The head of a floor fan, a welded steel wire guard with its motor, weighs 4.3 kg and tilts between two legs. This part joins the guard to the tilt axis on the right; we need 50,000 a year, and as many mirrored. Measuring outward from the fan's centreline and forward from the tilt axis, which lies 8 mm below that centreline: the guard's flat rim spans 225 to 233 mm, with its rear face 23 mm forward, and its side wires lie on an 18° cone, 218.6 mm out at the axis and narrowing rearward. An M8 weld nut with a 10.4 mm spigot sits on the axis, inside a 25 mm friction block that bears at 227 mm with 375 N and passes up to 1.9 Nm. The leg's 2 mm plate starts at 236 mm. It leans 24° back, is rounded to 14.6 mm about the axis and has a horn 7 mm wide and 27 mm high at its rear edge; the part must stop the tilt on it, 9° below level and 118.5° above.

The torque has to enter a light wire guard without bending its rim alone, so the bracket holds on in two places. A flange folds outward and laps the rim's rear face, out to 232 mm. Two wings fold inward, and their edges are trimmed to the 18° cone, so they can be welded to the side wires from 17 mm behind the axis to 8 mm ahead of it.

It is DC01 sheet, 2 mm, pierced and blanked in a progressive die, then folded three times and chromed with the guard. The web fills the space from 225 to 227 mm, where the friction block bears. Its 10.5 mm hole takes the nut's spigot and stays 6 mm from the wings' bends, three thicknesses.

The flange runs on as a tab, 12 mm wide, out to 240 mm, so it crosses the whole leg plate. Its near face passes 21 mm from the axis: clear of the 14.6 mm round, but below the horn's 27 mm. It meets the horn at one end of travel and the leg's front edge at the other.

The model, in OpenSCAD:

```openscad
/*
Right pivot bracket, as seen from the fan's front.

The origin is on the tilt axis, at the web's inner face, 225 mm out from the fan's centreline.
x points outward, y up and z forward.
*/

$fn = 96;

PIVOT_Y = -8;
PIVOT_Z = -25;
RIM_IN = 225;
RIM_T = 2;
WALL_ANGLE = 18;
REAR_RIB_D = 3;
REAR_DEPTH = 70;
WIRE_D = 1.5;
BACK = REAR_DEPTH + REAR_RIB_D / 2 + WIRE_D;  // the outside of the rear turns
SIDE_R = RIM_IN - REAR_RIB_D / 2 * cos(WALL_ANGLE) + (BACK - REAR_DEPTH) / cos(WALL_ANGLE);  // and of their cone, at the rims
BRACKET_T = 2;
BRACKET_BEND = 1.6;
BRACKET_W = 30;
BRACKET_LAP = 7;
BRACKET_TAIL = 17;
WING_TOP = 8;
TAB_W = 12;
TAB_R = 5.5;
TAB_END = 240;
WELD_NUT_HOLE = 10.5;

BRACKET_SEAT = -RIM_T - PIVOT_Z;  // where it lies on the rear rim
BRACKET_WEB = BRACKET_W - 2 * (BRACKET_T + BRACKET_BEND);
side = 1;

reach = TAB_END - RIM_IN;
lap = BRACKET_LAP;
under = BRACKET_SEAT - BRACKET_T;
gap = BRACKET_W - 2 * BRACKET_T;
outer = BRACKET_BEND + BRACKET_T;
rear = -BRACKET_BEND - BRACKET_TAIL;
eps = 0.01;

// points of a quarter turn about c, from angle a to angle b
function bend(c, r, a, b) =
    let (n = $fn / 4)
    [for (i = [0 : n]) let (t = a + (b - a) * i / n) c + r * [cos(t), sin(t)]];

module wings() {
    difference() {
        translate([0, 0, -BRACKET_TAIL])
            linear_extrude(BRACKET_TAIL + WING_TOP)
                polygon(concat(
                    [[rear, -gap / 2], [rear, -BRACKET_W / 2]],
                    bend([-BRACKET_BEND, -BRACKET_WEB / 2], outer, -90, 0),
                    bend([-BRACKET_BEND, BRACKET_WEB / 2], outer, 0, 90),
                    [[rear, BRACKET_W / 2], [rear, gap / 2]],
                    bend([-BRACKET_BEND, BRACKET_WEB / 2], BRACKET_BEND, 90, 0),
                    bend([-BRACKET_BEND, -BRACKET_WEB / 2], BRACKET_BEND, 0, -90)
                ));
        translate([-RIM_IN, -side * PIVOT_Y, -PIVOT_Z - REAR_DEPTH])
            cylinder(
                h = REAR_DEPTH,
                r1 = SIDE_R - REAR_DEPTH * tan(WALL_ANGLE),
                r2 = SIDE_R,
                $fn = 720
            );
    }
}

module web() {
    rotate([90, 0, 0])
        linear_extrude(BRACKET_WEB, center = true)
            polygon(concat(
                [[0, WING_TOP - eps], [BRACKET_T, WING_TOP - eps]],
                bend([outer, under - BRACKET_BEND], BRACKET_BEND, 180, 90),
                [[lap, under], [lap, BRACKET_SEAT]],
                bend([outer, BRACKET_SEAT - outer], outer, 90, 180)
            ));
}

// the tab that stops the tilt
module tab() {
    translate([0, 0, under])
        linear_extrude(BRACKET_T)
            hull() {
                translate([lap - eps, -TAB_W / 2])
                    square([reach - lap - TAB_R + eps, TAB_W]);
                for (y = [-1, 1])
                    translate([reach - TAB_R, y * (TAB_W / 2 - TAB_R)])
                        circle(TAB_R);
            }
}

// for the weld nut
module nut_hole() {
    translate([-eps, 0, 0])
        rotate([0, 90, 0])
            cylinder(h = BRACKET_T + 2 * eps, d = WELD_NUT_HOLE);
}

difference() {
    union() {
        wings();
        web();
        tab();
    }
    nut_hole();
}
```
